Children push these small rings by hand on the plain 2 mm steel shafts of a toy excavator, to space its parts and to keep the shafts from sliding out. Two stacked on a shaft must hold a syringe's plunger 11 mm off a bar's face, and three must hold a syringe mount 16.5 mm above the deck. Neighbouring shafts stand 10 mm apart, no push may exceed 40 N, the rings have to survive being pulled off and used again with wet fingers, and 840,000 are needed a year.

Both stacks divide into the same length: 11 / 2 and 16.5 / 3 are 5.5 mm. One ring therefore does both spacing jobs.

To grip a plain shaft it has to stretch. The bore is 1.92 mm, so a 2 mm shaft widens it by 4 percent. That is beyond what ABS takes without yielding, but soft polyethylene recovers and can be used again. I expect a hold of about 30 N, below the 40 N limit, and this still has to be tested.

The outside is 5 mm, which gives a good shoulder and leaves 5 mm between rings on neighbouring shafts. Twelve shallow flutes help wet fingers to hold it, and a chamfer at both ends of the bore starts the shaft from either side.

At this number it is injection moulded in LDPE.

The model, in build123d:

```python
"""Sleeve."""

from build123d import *

CRUSH_BORE, CRUSH_R, CRUSH_L, CRUSH_RIBS = 1.94, 0.3, 1.5, 3  # ribs for the bores of other parts; the sleeve has none
LEAD_IN = 0.3
SLEEVE_D, SLEEVE_L, SLEEVE_FLUTES, SLEEVE_FLUTE_R, SLEEVE_FLUTE_DEEP = 5, 5.5, 12, 0.4, 0.15
SLEEVE_BORE = 1.92  # holds a shaft with about 30 N
BASE = (Align.CENTER, Align.CENTER, Align.MIN)
OVER = Rot(180, 0, 0)


def lead_in(d, deep=LEAD_IN):
    """The chamfer at the mouth of a hole, which runs from XY up."""
    with BuildPart() as mouth:
        Cone(d / 2 + deep, d / 2 - deep, 2 * deep, align=BASE)
    return mouth.part


def shaft_bore(d, length, ribs_at=None, blind=False):
    """A bore from its mouth on XY up, with lead-ins; ribs_at is the middle of the crush ribs, if it has any. The sleeve's bore has none and grips because it is smaller than the shaft."""
    with BuildPart() as bore:
        Cylinder(d / 2, length, align=BASE)
        if ribs_at:
            with Locations((0, 0, ribs_at)), PolarLocations(CRUSH_BORE / 2 + CRUSH_R, CRUSH_RIBS, start_angle=180 / CRUSH_RIBS):
                Cylinder(CRUSH_R, CRUSH_L, mode=Mode.SUBTRACT)
        add(lead_in(d))
        if not blind:
            add(Pos(0, 0, length) * OVER * lead_in(d))
    return bore.part


with BuildPart() as sleeve:
    Cylinder(SLEEVE_D / 2, SLEEVE_L, align=BASE)
    chamfer(sleeve.edges().filter_by(GeomType.CIRCLE), LEAD_IN)
    add(shaft_bore(SLEEVE_BORE, SLEEVE_L), mode=Mode.SUBTRACT)
    with PolarLocations(SLEEVE_D / 2 + SLEEVE_FLUTE_R - SLEEVE_FLUTE_DEEP, SLEEVE_FLUTES, start_angle=180 / SLEEVE_FLUTES):
        Cylinder(SLEEVE_FLUTE_R, SLEEVE_L, align=BASE, mode=Mode.SUBTRACT)

result = sleeve.part
```
